Power modules in a motor drive's sealed compartment lose 1,275 W, which this part passes to 330 m³/h of 40 °C air rising through a wet, dusty duct; 2,000 are needed yearly. From the duct side it closes a 280 x 254 mm window in a sheet, with M5 screws at x 0, ±67, ±134, y ±136 from the window's centre and a 7 mm wide foam gasket squeezed from 3 to 2 mm, in room 324 mm wide and 108 mm deep. Its face takes M6 screws for modules at x 0, ±64, y -65 (48 x 93 mm pattern) and at (120, -65), (-120, 75), (-85, 75), (-50, 75) (80 mm apart upright), and for insulators at (20, 110), (60, 110); M4 screws go at (-90, 22), (121, 22), (-8, 20), (88, 20), (103, -11), (-8, 40), (108, 75), (108, 105).

To shed 1,275 W into 40 °C air, the sink has 52 fins, 89 mm high and 300 mm long: 2 x 52 x 0.089 x 0.3 = 2.8 m². The 4.8 mm gaps pass the air at about 4 m/s. Gaps 18 times as deep as wide are beyond ordinary extrusion, so the 1.2 mm fins are skived from an extruded T bar of aluminium 6063, which conducts well and resists the damp.

The 16 mm base spreads the heat and holds the threads. The deepest hole ends 2.5 mm short of the duct side, so none lets water through.

The face is milled flat for the modules. Its raised middle, 294 x 284 mm, meets the sheet metal to metal, and a rebate round it, 8 mm wide and 2 mm deep, limits the gasket's squeeze.

Thin fins cannot be gripped for this milling. A land at each end, 15 mm long and 9 mm thick, therefore has three holes for bolting the base down.

CAD program (build123d, mm):

```python
"""Heat sink."""

import math
from build123d import *

def grid(xs, zs):
    return [(x, z) for z in zs for x in xs]


def pair(offset, middle=0):
    return (middle - offset, middle + offset)


def about(centres, offsets):
    return [(x + u, z + v) for x, z in centres for u, v in offsets]


PITCH = {3: 0.5, 4: 0.7, 5: 0.8, 6: 1, 8: 1.25, 10: 1.5}
CLEAR = {3: 3.4, 4: 4.5, 5: 5.5, 6: 6.6, 8: 9, 10: 10.5}
WIDTH = 330
HEIGHT = 865
HALF = WIDTH / 2
SHEET, PLATE = 1.5, 3  # every bend has an inside radius of one thickness
INNER = HALF - SHEET
BOX_BOTTOM, BOX_TOP, SEAM = 30, 830, 457
DUCT = 135  # depth of the air duct; the heat sink's face lies here
BAY = DUCT + SHEET  # back of the sealed compartment
RIM = 290
GUIDE = 27
GLAND_D = 233
FOAM_SET = 2
GLAND_PLATE_Z = BOX_BOTTOM - FOAM_SET - PLATE
COVER_GAP = 0.5
UPPER_SPAN, LOWER_SPAN = (SEAM + COVER_GAP, BOX_TOP), (BOX_BOTTOM, SEAM - COVER_GAP)
KEYPAD_Z = 562.5
BEZEL_FACE = 313
POCKET_FLOOR = 300
FOIL_SIZE, FOIL_BAR = (76, 46.5), 3
FOIL = 0.25
FOIL_Z = pair((FOIL_SIZE[1] + FOIL_BAR) / 2, KEYPAD_Z)  # keys, display
KEYS_Z = 543.5
BOARD = 1.6
KEYPAD_BOARD_FACE = 305.5
FAN_D = 80
TRAY_Z = 795
LEDGE_D = pair(35, FAN_D)
SINK_Z, SINK, SINK_BASE = 415, (310, 300), 16
FIN, FIN_PITCH, FIN_HEIGHT, FIN_COUNT = 1.2, 6, 89, 52
SINK_REBATE = 8
SINK_CORNER = 2
CHIP_ROOM = 2
SINK_LAND, LAND_HOLES = (15, 9), grid((-130, 0, 130), pair(158))  # a clamping land at each end: long, thick
SINK_ROWS = pair(136, SINK_Z)
SINK_SPACERS = grid(pair(134), SINK_ROWS[:1])
SINK_SCREWS = grid((-67, 0, 67), SINK_ROWS) + grid(pair(134), SINK_ROWS[1:])
MODULE_HEIGHT = 30
IGBT_X, CHOPPER_X, INVERTER_Z = (-64, 0, 64), 120, 350
RECTIFIER_X, RECTIFIER_Z = (-120, -85, -50), 490
HOLES_62 = grid(pair(24), pair(46.5))
HOLES_34 = grid([0], pair(40))
IGBTS, RECTIFIERS, CHOPPER = grid(IGBT_X, [INVERTER_Z]), grid(RECTIFIER_X, [RECTIFIER_Z]), (CHOPPER_X, INVERTER_Z)
MODULE_SCREWS = about(IGBTS, HOLES_62) + about([*RECTIFIERS, CHOPPER], HOLES_34)
SOT_HOLES = grid([0], pair(30.1 / 2))
RESISTOR = (108, 505)
RESISTOR_SCREWS = about([RESISTOR], SOT_HOLES)
THERMISTOR = (-8, 455)
BUS = DUCT + MODULE_HEIGHT  # level of every module, capacitor and choke terminal
CAN_Z = (108, 200)
CHOKE_POST_X = 20
BAR = 3
LINK = 2.5
FILM = 0.5
PLUS_LEVEL = BUS + LINK + FILM
MINUS_RETURN_X = 60
INSULATORS = grid((CHOKE_POST_X, MINUS_RETURN_X), [525])
TERMINAL_Z = 195
BLOCK_X = (-97.5, 0, 97.5)
SPACER = 50
SHIELD_SPACER = 55
SHELF_SHEET = 2.5
SHELF = BAY + SPACER  # underside of the terminal plate
SHELF_TOP = SHELF + SHELF_SHEET
BLOCK_HEIGHT = 17
RISER = 26
RISER_Z = (160, 240)
MOTOR_LEVEL = SHELF_TOP + BLOCK_HEIGHT
MAINS_LEVEL = MOTOR_LEVEL + RISER
LINK_GUARD_Z = (50, 167)
SHIELD_D = SHELF_TOP + SHIELD_SPACER
SHIELD_STEP = -39.5
DECK = SHELF_TOP + SPACER
DECK_HALF = 108
DECK_LEG_Z = 575
STIRRER = (56, 560)
GATE_BOARD = ((29, 416), (254, 52), [*grid((-90, 121), [437]), *grid((-8, 88), [435]), (103, 404)])
GUARD = 2
SINK_TAPS = {6: (11, MODULE_SCREWS + INSULATORS), 5: (11.5, SINK_SCREWS + SINK_SPACERS), 4: (10.5, [*GATE_BOARD[2], THERMISTOR, *RESISTOR_SCREWS])}
DATUM = {
    "side": (HALF, HEIGHT / 2, 0), "back plate": (0, HEIGHT / 2, SHEET), "top flange": (0, HEIGHT, 0), "bottom flange": (0, 0, 0),
    "partition": (0, SINK_Z, DUCT), "roof": (0, BOX_TOP, DUCT), "floor": (0, BOX_BOTTOM, DUCT), "air guide": (0, BOX_BOTTOM, GUIDE),
    "earth rail": (0, BOX_BOTTOM + SHEET, SHELF), "fan ledge": (INNER, TRAY_Z, sum(LEDGE_D) / 2), "rail seat": (0, SEAM, RIM - 2 * SHEET),
    "cross rail": (0, SEAM, RIM), "grille": (0, BOX_BOTTOM, DUCT / 2), "gland plate": (0, GLAND_PLATE_Z, GLAND_D), "fan tray": (0, TRAY_Z, FAN_D),
    "upper cover": (0, sum(UPPER_SPAN) / 2, RIM), "lower cover": (0, sum(LOWER_SPAN) / 2, RIM),
    "bezel": (0, KEYPAD_Z, POCKET_FLOOR), "key foil": (0, FOIL_Z[0], BEZEL_FACE - FOIL), "display foil": (0, FOIL_Z[1], BEZEL_FACE - FOIL),
    "key mat": (0, KEYS_Z, KEYPAD_BOARD_FACE), "keypad board": (0, KEYPAD_Z, KEYPAD_BOARD_FACE - BOARD),
    "sink": (0, SINK_Z, DUCT), "minus plate": (0, INVERTER_Z, BUS), "middle plate": (0, sum(CAN_Z) / 2, BUS),
    "film": (0, INVERTER_Z, BUS + LINK), "plus plate": (0, INVERTER_Z, PLUS_LEVEL),
    "terminal plate": (0, TERMINAL_Z, SHELF), "riser": (BLOCK_X[0], TERMINAL_Z, SHELF_TOP), "shield": (0, TERMINAL_Z, SHIELD_D),
    "core case": (BLOCK_X[0], RISER_Z[1], MAINS_LEVEL + BAR / 2), "deck": (0, DECK_LEG_Z, DECK),
    "guard": (DECK_HALF, INVERTER_Z, DECK + SHEET), "filter guard": (SHIELD_STEP, INVERTER_Z, DECK + SHEET),
    "stirrer plate": (*STIRRER, DECK + SHEET), "link guard": (0, LINK_GUARD_Z[0], SHELF_TOP + GUARD / 2),
}
ON_BASE, FROM_TOP = (Align.CENTER, Align.CENTER, Align.MIN), (Align.CENTER, Align.CENTER, Align.MAX)
CUT = Mode.SUBTRACT


def front(datum, d=None):
    """Sketch in (x, z) at depth d; it extrudes toward the viewer."""
    return Plane((-datum[0], -datum[1], 0 if d is None else d - datum[2]), x_dir=(1, 0, 0), z_dir=(0, 0, 1))


def holes(points, diameter, mode=CUT):
    with Locations(*points):
        Circle(diameter / 2, mode=mode)


def bosses(datum, points, diameter, span, angle=0, mode=Mode.ADD):
    """Round bosses or bores that have their diameter at span[0], and widen by the angle on the way to span[1]."""
    height = abs(span[1] - span[0])
    radii = [diameter / 2, diameter / 2 + height * math.tan(math.radians(angle))]
    with Locations(front(datum, min(span))), Locations(*points):
        if angle:
            Cone(*(radii if span[1] > span[0] else radii[::-1]), height, align=ON_BASE, mode=mode)
        else:
            Cylinder(diameter / 2, height, align=ON_BASE, mode=mode)


def grown(size, margin):
    return (size[0] + 2 * margin, size[1] + 2 * margin)


# Skived fins; seats for modules 62 and 34, a rebate for the gasket, and lands by which the base is bolted down for milling
datum = DATUM["sink"]
with BuildPart() as sink:
    Box(*grown(SINK, -SINK_REBATE), FOAM_SET, align=FROM_TOP)
    fillet(sink.edges().filter_by(Axis.Z), SINK_CORNER)
    with Locations((0, 0, -FOAM_SET)):
        Box(*SINK, SINK_BASE - FOAM_SET, align=FROM_TOP)
    with BuildSketch(Plane.XY.offset(-SINK_BASE)):
        Rectangle(SINK[0], SINK[1] + 2 * SINK_LAND[0])
        holes(LAND_HOLES, CLEAR[6])
    extrude(amount=SINK_LAND[1])
    with Locations((0, 0, -SINK_BASE)), GridLocations(FIN_PITCH, 0, FIN_COUNT, 1):
        Box(FIN, SINK[1], FIN_HEIGHT, align=FROM_TOP)
    for size, (depth, points) in SINK_TAPS.items():
        bosses(datum, points, size, (DUCT - depth, DUCT), mode=CUT)
        bosses(datum, points, size - PITCH[size], (DUCT - depth - CHIP_ROOM, DUCT), mode=CUT)

result = sink.part
```
